Water arrives at the back of a spray head through a narrow neck and must spread to a ring of jets. This piece is the head's rear half. Heights run back from its front rim.

- The neck has a male M14 × 1 end, 9 mm long, 9 mm bore, and a 16 mm shoulder. The shoulder may lie up to 30 mm behind the rim.
- The face plate is 54 mm across. Its boss must land 1.5 mm behind the rim, held by one central M5 screw that reaches 9.5 mm further.
- A rubber bumper of 54.2 mm bore slides over the outside and covers the first 7.5 mm. Its lip seals on the rim, and a key 49 mm across and 2 mm high enters behind it.
- Pressure of 8.6 bar puts 1,560 N on the screw.
- Water up to 82 °C; 20,000 needed a year.

The screw has to anchor exactly where the water comes in. I put a bridge across the inlet and let water pass on both sides.

The cup is hot forged in CW617N brass, because hollow and bridge then come from one blow with 5° of draft inside. Cone, rim and threads are turned, and the piece is chromed. The wall is about 2 mm, since the hollow follows the cone.

The neck's socket is drilled 13 mm deep from the back. It cuts 3 mm into the forged hollow and opens a window about 6 mm wide on each side of the bridge.

The bridge keeps 8.5 mm of M5 thread. As a beam over the 13 mm socket it sees about 80 MPa: 1,560 N × 13 / 4 over 66 mm³. Its face is machined 1.5 mm behind the rim, so the boss lands there and sets the lip's squeeze. The 50 mm mouth narrows with the draft, and still clears the key by about 0.3 mm all round.

The model, in CadQuery:

```python
"""Spray cup."""

from math import radians, tan
import cadquery as cq

NECK_THREAD = (14, 1, 13)  # M14 x 1
M5 = (5, 0.8, 4.2)
FORGE_DRAFT = 3
STOCK = 1.5
CUP_D, CUP_RIM, CUP_L, CUP_TIP_D = 54, 8.5, 23, 18
CUP_WALL, CUP_TAP, CUP_DRILL = 2, 10.5, 13
HUB_D, HUB_Z, BRIDGE_W, BRIDGE_L, BRIDGE_Z, INSIDE_DRAFT = 22, 13, 9.5, 17.5, 1.5, 5
CUP = [(CUP_TIP_D, CUP_L), (CUP_D - 2 * CUP_RIM * tan(radians(FORGE_DRAFT)), CUP_RIM), (CUP_D, 0)]


def spun(corners):
    """An outline of (diameter, z) turned about Z."""
    closed = [(0, corners[0][1]), *corners, (0, corners[-1][1])]
    return (
        cq.Workplane("XZ")
        .polyline([(d / 2, z) for d, z in closed])
        .close()
        .revolve(360, (0, 0, 0), (0, 1, 0))
    )


def cup_hollow():
    """The forged room in the cup, round the hub and the screw bridge"""
    lean = 2 * tan(radians(INSIDE_DRAFT))
    mouth, fall = CUP_D - 2 * CUP_WALL, (CUP_L - CUP_RIM) / (CUP[1][0] - CUP_TIP_D)
    wall_z = CUP_RIM - CUP_WALL / 2
    wall_d, root_d = mouth - lean * wall_z, HUB_D + 1
    room = spun([
        (mouth + lean * STOCK, -STOCK),
        (wall_d, wall_z),
        (root_d, wall_z + (wall_d - root_d) * fall),
        (HUB_D, HUB_Z),
    ])
    bridge = (
        cq.Workplane("XY", origin=(0, 0, HUB_Z))
        .slot2D(BRIDGE_L + lean * HUB_Z, BRIDGE_W + lean * HUB_Z)
        .extrude(-HUB_Z, taper=INSIDE_DRAFT)
    )
    return room.edges("%CIRCLE").edges("not <Z").fillet(1.2).cut(bridge)


result = (
    spun(CUP)
    .cut(cup_hollow())
    .cut(cq.Workplane("XY").circle(HUB_D / 2).extrude(BRIDGE_Z, both=True))  # the bridge is faced
    .faces(">Z")
    .workplane(origin=(0, 0, CUP_L))
    .cboreHole(NECK_THREAD[2], NECK_THREAD[0], CUP_TAP, CUP_DRILL)  # opens a window each side of it
    .faces(">Z")
    .workplane(origin=(0, 0, CUP_L))
    .hole(M5[0])
)
```
